Tools are bolted to a robot through a standard flange, which in turn sits on the last reducer. Design that flange.

Angles are seen from the tool's side; the datum is the common axis.

- Tool side: ISO 9409-1-125-6-M10. 160 outside, pilot 80 H7, six M10 on 125 from 0°, a 10 mm dowel on the same circle at 90°.
- Reducer side: a turning face of 124 mm, standing 2 mm proud of the fixed case. On a 98 mm circle it has 16 places from 11.25°: the first for an 8 mm dowel, the rest threaded M8, 14 deep.
- A 6 mm gauge pin must pass through at radius 71, at 270°, into the case.
- Thickness under 20 mm.
- Tool of 90 kg; 1,270 Nm at peak.
- Tools are changed often. 400 a year.

Tool changes wear threads, and the disc has to be thin, so I turn it from tempered 42CrMo4 rather than aluminium. It is 18 mm thick.

At the back, a lip 1.5 mm deep fits round the reducer's 124 mm face and centres the flange. The face stands 2 mm proud, so the lip clears the fixed case by 0.5.

Fifteen M8 screws carry the torque by friction. At 27 kN each, a coefficient of 0.12 and 49 mm radius they hold 2.4 kNm, nearly twice the peak. The dowel in the sixteenth place only sets the angle. The heads are sunk 9 mm, below the tool's face.

The pilot is 8 mm deep and leaves a 10 mm web. The M10 threads go right through, which gives 18 mm of full thread. Threads and reamed holes are made in one jig, so that tool dowel, reducer dowel and gauge hole agree.

The part in CadQuery (millimetres):

```python
"""Tool flange."""

import math
import cadquery as cq

LEAD = 0.8  # lead-in chamfer of seats and spigots
HSS_POINT = 0.3  # the cone of a 118 degree drill, in diameters


def polar(radius, angle):
    return radius * math.cos(math.radians(angle)), radius * math.sin(math.radians(angle))


def reamed_hole(d, depth):
    """The tool for a blind hole down from the origin."""
    return (
        cq.Workplane("XZ")
        .polyline([(0, 0), (d / 2, 0), (d / 2, -depth), (0, -depth - HSS_POINT * d)])
        .close()
        .revolve(360, (0, 0, 0), (0, 1, 0))
    )


GAUGE_D = 6
REDUCER_OUTPUT = 124

# the output ring of reducer 6 has a dowel in its first place
OUTPUT_CIRCLE, OUTPUT_COUNT, OUTPUT_SCREW, OUTPUT_START = 98, 16, 8, 11.25
OUTPUT_SPOTS = [polar(OUTPUT_CIRCLE / 2, OUTPUT_START + 360 * k / OUTPUT_COUNT) for k in range(OUTPUT_COUNT)]
OUTPUT_CLEAR = 9

FLANGE_GAUGE = (0, -71)
TOOL_FLANGE_THICK = 18
FLANGE_PILOT, FLANGE_DOWEL = 80, (0, 62.5)
FLANGE_CIRCLE, FLANGE_COUNT, FLANGE_SCREW = 125, 6, 10
TOOL_FLANGE = [
    (0, 0),
    (REDUCER_OUTPUT / 2, 0),
    (REDUCER_OUTPUT / 2, -1.5),
    (77 - LEAD, -1.5),
    (77, -1.5 + LEAD),
    (77, 7),
    (80 - LEAD, 7),
    (80, 7 + LEAD),
    (80, TOOL_FLANGE_THICK - LEAD),
    (80 - LEAD, TOOL_FLANGE_THICK),
    (FLANGE_PILOT / 2 + LEAD, TOOL_FLANGE_THICK),
    (FLANGE_PILOT / 2, TOOL_FLANGE_THICK - LEAD),
    (FLANGE_PILOT / 2, TOOL_FLANGE_THICK - 8),
    (0, TOOL_FLANGE_THICK - 8),
]

flange = cq.Workplane("XZ").polyline(TOOL_FLANGE).close().revolve(360, (0, 0, 0), (0, 1, 0))

# output screws of reducer 6
flange = (
    flange.faces(">Z")
    .workplane(origin=(0, 0, 0))
    .pushPoints(OUTPUT_SPOTS[1:])
    .cboreHole(OUTPUT_CLEAR, 14, 9)
)

# tool screws
flange = (
    flange.faces(">Z")
    .workplane(origin=(0, 0, 0))
    .polarArray(FLANGE_CIRCLE / 2, 0, 360, FLANGE_COUNT)
    .hole(FLANGE_SCREW)
)

# gauge hole
flange = flange.faces(">Z").workplane(origin=(0, 0, 0)).pushPoints([FLANGE_GAUGE]).hole(GAUGE_D)

# dowel holes, to the tool and to the reducer
tool_dowel = reamed_hole(10, 11).translate((*FLANGE_DOWEL, TOOL_FLANGE_THICK))
reducer_dowel = (
    reamed_hole(OUTPUT_SCREW, OUTPUT_SCREW + 1)
    .rotate((0, 0, 0), (1, 0, 0), 180)
    .translate((*OUTPUT_SPOTS[0], 0))
)

result = flange.cut(tool_dowel).cut(reducer_dowel)
```
